Dirt passes from a sweeper's brush tunnel into its removable hopper through two openings that face each other. Design the seal between them.

Take the openings' common centre as datum. The fixed door has an opening 348 × 66 mm with 8 mm corners. The hopper's opening is 356 × 74 mm. When the hopper is locked, 8 mm remains between the two faces. The hopper's front is flat to 194 mm either side. Two thumb-screw heads, 20 mm across, stand on the door 170 mm either side and 60 mm above the centre.

The hopper is pushed in by hand, so the seal should resist with less than 60 N. It meets dust and grit, and the hopper goes in and out every night. Ten a year.

Soft polyether foam, cut as one frame and stuck to the door, seals with little force and forgives an uneven hopper wall.

It is 12 mm thick and squeezed to 8 mm, a third of its height. The foam gives about 4 kPa at 40 %, so over its 106 cm² it pushes back with less than 43 N.

The opening is 356 × 74 mm, the same as the hopper's. It therefore lies 4 mm back from the door's edge all round, out of the stream of grit.

The rim is 12 mm wide. That puts the top edge 49 mm above the centre, 1 mm below the thumb-screw heads, and the ends at 190 mm, still on the hopper's flat front.

CAD program (FreeCAD, mm):

```python
"""Mouth seal, drawn flat: the origin is at the openings' centre, on the face that sticks to the door; y is up, z runs toward the hopper.

MOUTH_Z holds heights above the floor; only their difference counts here.
"""

import FreeCAD as App
import Part
from FreeCAD import Vector

MOUTH_W, MOUTH_Z = 348, (245, 311)
MOUTH_PLAY = 4  # the hopper's mouth is this much larger all round than the door's
MOUTH_FOAM_T = 12
SEAL_W = 14


def pad(length, width, thickness, radius):
    """A rectangular block about the origin, its upright edges rounded by radius."""
    block = Part.makeBox(length, width, thickness, Vector(-length / 2, -width / 2, 0))
    upright = [e for e in block.Edges if abs(e.Vertexes[0].Z - e.Vertexes[1].Z) > thickness / 2]
    return block.makeFillet(radius, upright)


length = MOUTH_W + 2 * MOUTH_PLAY
width = MOUTH_Z[1] - MOUTH_Z[0] + 2 * MOUTH_PLAY
radius = 8
rim = SEAL_W - 2
thickness = MOUTH_FOAM_T

seal = pad(length + 2 * rim, width + 2 * rim, thickness, radius + rim)
seal = seal.cut(pad(length, width, thickness, radius))

result = seal
Part.show(result)
```
